We need a seal behind the connector panel of a freezer robot's base. The panel is a flat plate of 292 x 162 mm with 10 mm corner radii. It covers a window of 236 x 106 mm, corner radius 14, in a painted iron casting.

Taking the window's centre as datum, six M6 screws stand at (±135, ±70) and (0, ±70). Each passes through a hard spacer ring, 12 mm across and 3.5 mm high, so the gap between panel and casting is always 3.5 mm.

Frost, melt water and hose spray must stay out (IP65), from -30 to +10 °C. The panel comes off for repairs, and the seal should survive that. We build 200 a year.

The spacers fix the gap, so the seal only has to be soft and somewhat thicker. I take closed-cell EPDM foam 5 mm thick: pressed to 3.5 mm it is squeezed by 30 %, and the screws can't crush it further. Closed cells don't soak up melt water, which would freeze in them. A solid rubber sheet would need far more force to follow a painted casting.

The outline repeats the panel's and the opening repeats the window, which leaves a band 28 mm wide all round. The screw holes are 12.5 mm, so the foam slips over the spacers with 0.25 mm a side and doesn't get caught under them. Between each hole and the window at least 10.7 mm of foam remains, so the sealing line runs unbroken inside the screws. The outer edge keeps 4.7 mm beside each hole, enough to handle.

It is cut by laser from sheet. A cutting die would hardly earn its keep on 200 pieces.

CAD program (build123d, mm):

```python
"""Panel gasket."""

import math
from collections import namedtuple
from build123d import *

Holes = namedtuple("Holes", "plane points d deep kind pitch sink then above through", defaults=("drill", None, None, None, 0, False))
Seat = namedtuple("Seat", "plane steps above", defaults=(0,))
Flat = namedtuple("Flat", "plane corners above")
Notch = namedtuple("Notch", "plane long")
Sheet = namedtuple("Sheet", "thick corners holes bends windows", defaults=((), ()))
PITCH = {3: 0.5, 4: 0.7, 5: 0.8, 6: 1, 8: 1.25, 10: 1.5, 12: 1.75, 16: 2}
CLEAR = {3: 3.4, 4: 4.5, 5: 5.5, 6: 6.6, 8: 9, 10: 11, 12: 13.5, 16: 17.5, 24: 26}
VEE_ANGLE, VEE_DEEP = 120, 2  # of V-notches; this gasket has none
BEND_K = 0.38


def oblong(wide, high, radius=0, x=0, y=0):
    return [(x + sx * wide / 2, y + sy * high / 2, radius) for sx, sy in ((-1, -1), (1, -1), (1, 1), (-1, 1))]


def grid(wide, high, x=0, y=0):
    return [c[:2] for c in oblong(wide, high, 0, x, y)]


def allowance(thick, angle=90):
    """The length that a bend takes of the flat; the inside radius is one thickness."""
    return math.radians(abs(angle)) * thick * (1 + BEND_K)


PANEL_SCREWS = grid(270, 140) + [(0, -70), (0, 70)]
HARNESS_X = -30
SHEET = 4
FOAM = 5
WINDOW = oblong(236, 106, 14)
POWER_AT = (HARNESS_X, 0)
EARTH_AT = (85, 28)
PANEL = Sheet(SHEET, oblong(292, 162, 10), [(*p, CLEAR[6]) for p in PANEL_SCREWS] + [(*EARTH_AT, 8.4)], windows=[oblong(112, 35, 3, *POWER_AT)])
PANEL_GASKET = Sheet(FOAM, PANEL.corners, [(*p, 12.5) for p in PANEL_SCREWS], windows=[WINDOW])


def outline(corners):
    """A flat face through corners (x, y, radius); the radius may be left off."""
    edges, ends = [], []
    for k, corner in enumerate(corners):
        before, here, after = (Vector(*c[:2]) for c in (corners[k - 1], corner, corners[(k + 1) % len(corners)]))
        radius = corner[2] if len(corner) > 2 else 0
        a, b = (before - here).normalized(), (after - here).normalized()
        half = math.radians(a.get_angle(b)) / 2
        ends.append((here + a * radius / math.tan(half), here + (a + b).normalized() * radius * (1 / math.sin(half) - 1), here + b * radius / math.tan(half)))
    for k, (first, middle, last) in enumerate(ends):
        if (first - last).length > 1e-6:
            edges.append(Edge.make_three_point_arc(first, middle, last))
        edges.append(Edge.make_line(last, ends[(k + 1) % len(ends)][0]))
    face = Face(Wire(edges))
    return face if face.normal_at().Z > 0 else -face


def turned(profile, plane=Plane.XY, angle=360):
    """A profile of (radius, height) revolved about the plane's normal; a third number rounds that corner."""
    return plane * Solid.revolve(Plane.XZ * outline(profile), angle, Axis.Z)


def prism(plane, corners, low, high):
    return Solid.extrude(plane.offset(low) * outline(corners), plane.z_dir * (high - low))


def core_size(holes):
    """The drill that goes ahead of a tap or reamer, and how deep it goes."""
    pitch = holes.pitch or PITCH.get(holes.d, 0)
    d, more = {"tap": (round(holes.d - pitch + 0.02, 1), 2 * pitch), "ream": (holes.d - (0.2 if holes.d <= 25 else 0.5), 0), "drill": (holes.d, 0)}[holes.kind]
    return d, holes.deep + (0 if holes.through else more)


def hole_solids(holes):
    steps = ([holes.sink] if holes.sink else []) + [(holes.d, holes.deep + 0.5 * holes.through)]
    steps += [core_size(holes)] if holes.kind == "tap" and not holes.through else []
    steps += [holes.then] if holes.then else []
    profile, top = [(0, holes.above)], holes.above
    for d, deep in steps:
        profile, top = profile + [(d / 2, top), (d / 2, -deep)], -deep
    one = turned(profile + [(0, top)])
    return [holes.plane.location * Pos(*point) * one for point in holes.points]


def seat_solid(seat):
    profile, top = [(0, seat.above)], seat.above
    for radius, deep, *lead in seat.steps:
        if lead and top > 0:
            profile, top = profile + [(radius + lead[0], top)], 0
        profile += [(radius + lead[0], top), (radius, top - lead[0])] if lead else [(radius, top)]
        profile, top = profile + [(radius, -deep)], -deep
    return turned(profile + [(0, top)], seat.plane)


def notch_solid(notch):
    """Its ends are round, as the cutter leaves them."""
    half = (VEE_DEEP + 1) * math.tan(math.radians(VEE_ANGLE / 2))
    ends = [notch.plane.location * Rot(0, 0, turn) * Pos(0, notch.long / 2) * turned([(0, -VEE_DEEP), (half, 1), (0, 1)], angle=180) for turn in (-90, 90)]
    return prism(Plane(notch.plane.origin, notch.plane.y_dir, notch.plane.x_dir), [(0, -VEE_DEEP), (half, 1), (-half, 1)], -notch.long / 2, notch.long / 2) + ends


def machine(*tables):
    """Cuts the flats, seats, holes and notches of these tables out of the part that is being built."""
    cutters = {Holes: hole_solids, Seat: seat_solid, Notch: notch_solid, Flat: lambda flat: prism(flat.plane, flat.corners, 0, flat.above)}
    for table in tables:
        for feature in table.values():
            add(cutters[type(feature)](feature), mode=Mode.SUBTRACT)


def blank(sheet):
    with BuildSketch() as flat:
        add(outline(sheet.corners)) if isinstance(sheet.corners, list) else Circle(sheet.corners)
        for x, y, d in sheet.holes:
            with Locations((x, y)):
                Circle(d / 2, mode=Mode.SUBTRACT)
        for window in sheet.windows:
            add(outline(window), mode=Mode.SUBTRACT)
    return flat.sketch


sheet = PANEL_GASKET
holes = None

t, flat, place, start = sheet.thick, blank(sheet), Location(), -1000
with BuildPart() as piece:
    for middle, angle in [*sheet.bends, (1000, 0)]:
        end, taken = middle - allowance(t, angle) / 2, allowance(t, angle)
        with BuildSketch(mode=Mode.PRIVATE) as leg:
            add(flat)
            with Locations(((start + end) / 2, 0)):
                Rectangle(end - start, 2000, mode=Mode.INTERSECT)
        add(place * Solid.extrude(leg.face(), (0, 0, t)))
        if angle:
            edge, about = leg.edges().sort_by(Axis.X)[-1], Axis((end, 0, 2 * t if angle > 0 else -t), (0, -math.copysign(1, angle), 0))
            add(place * Solid.revolve(Face.extrude(edge, (0, 0, t)), abs(angle), about))
            place, start = place * Pos(about.position) * Rot(0, -angle, 0) * Pos(-about.position) * Pos(-taken, 0, 0), end + taken
    if holes:
        machine(holes)

result = piece.part
```
